Please draw the pin that takes 4.7 kN from an air piston to a bronze thrust shoe and also guides the piston. Heights count from the shoe's flat top, 13 mm across, which slides a little sideways under load.

The aluminium piston has a 16 mm bore from 15.05 to 22.6 mm, with a 0.5 mm chamfer below, and lands on the pin at 15.05 mm. A bush, 12 mm outside, 10 mm inside and 12 mm long, must sit inside the pin with its top at 22.6 mm. The pin must also shut the piston's bore against the 5 bar above it. A fixed 9.97 mm post, with a flat that lets air and grease out, enters that bush from above. Its end is at 10.6 mm when latched, and only 2.6 mm above the shoe when the piston has risen 8 mm.

The lower end works in a 17 mm well that tilts 7° about a point at 4 mm. The well opens at 11.9 mm in a wide flat face, which tilts with it. The joint is greased. 400 a year.

Thrust and guidance share one axis, so shank and bush seat are turned and bored in one go, from tempered 42CrMo4, then blackened.

- **Outside:** 14 mm leaves 1.5 mm a side in the well, enough for its tilt.
- **Bore:** 10.5 mm clears the post. The wall there has 67 mm², so 4.7 kN gives 70 MPa. Round the bush's lower end, from 10.6 to 13.55 mm, only 1 mm of wall is left: 41 mm² and 115 MPa, still far below the steel's yield of some 750 MPa.
- **Floor:** 2.3 mm, 0.3 mm short of the risen post. Taken as a clamped disc under the shoe's 35 MPa, it sees about 140 MPa.
- **Shoulder:** 22 mm across, it spreads the thrust on about 133 mm² of aluminium, again 35 MPa. Its underside, at 13.55 mm, clears the tilted face round the well by about 0.28 mm.
- **Shank:** 16.03 mm for a press fit in the piston, with anaerobic sealant to hold the air, and a 2 mm wall round the bush.

The part in CadQuery (millimetres):

```python
"""Guide pin."""

import cadquery as cq

STROKE = 8
PIVOT_Z = 47.4  # centre of tilt; heights that end in _Z count from the tool's face, 43.4 mm below the shoe's top
EDGE = 0.3
CHAMFER = 0.5
PRESS = 0.03  # interference of the shank in the piston
SEAM_Z = 57
BORE_DEPTH = 17.5
BUSH_D = 12
BUSH_L = 12
BALL_RISE = 1.4  # height of the centre of tilt over TRACK_Z
TRACK_Z = PIVOT_Z - BALL_RISE
SHOE_DROP = 4
SKIRT_GAP = 0.45
PISTON_Z = TRACK_Z + SKIRT_GAP
PISTON_H = SEAM_Z + BORE_DEPTH - STROKE - 0.5 - PISTON_Z
PISTON_HUB_H = 12
THRUST_Z = PIVOT_Z - SHOE_DROP
GUIDE_PIN_D, GUIDE_PIN_BORE, GUIDE_PIN_FLOOR = 14, 10.5, 2.3
SHOULDER_D, SHOULDER_T, SHANK_D = 22, 1.5, 16
SHOULDER_H = PISTON_Z + PISTON_HUB_H - THRUST_Z
GUIDE_PIN_L = PISTON_Z + PISTON_H - THRUST_Z


def chamfered(corners):
    """The points of an outline whose corners are (r, z) or (r, z, chamfer)."""
    points = []
    for k, (r, z, *size) in enumerate(corners):
        if not size:
            points.append((r, z))
            continue
        for other in (corners[k - 1], corners[(k + 1) % len(corners)]):
            step = (cq.Vector(*other[:2]) - cq.Vector(r, z)).normalized() * size[0]
            points.append((r + step.x, z + step.y))
    return points


GUIDE_PIN_SECTION = [
    (0, 0),
    (GUIDE_PIN_D / 2, 0, EDGE),
    (GUIDE_PIN_D / 2, SHOULDER_H - SHOULDER_T),
    (SHOULDER_D / 2, SHOULDER_H - SHOULDER_T, EDGE),
    (SHOULDER_D / 2, SHOULDER_H, EDGE),
    ((SHANK_D + PRESS) / 2, SHOULDER_H),
    ((SHANK_D + PRESS) / 2, GUIDE_PIN_L, CHAMFER),
    (BUSH_D / 2, GUIDE_PIN_L, CHAMFER),
    (BUSH_D / 2, GUIDE_PIN_L - BUSH_L),
    (GUIDE_PIN_BORE / 2, GUIDE_PIN_L - BUSH_L),
    (GUIDE_PIN_BORE / 2, GUIDE_PIN_FLOOR),
    (0, GUIDE_PIN_FLOOR),
]

result = (
    cq.Workplane("XZ")
    .polyline(chamfered(GUIDE_PIN_SECTION))
    .close()
    .revolve(360, (0, 0, 0), (0, 1, 0))
)
```
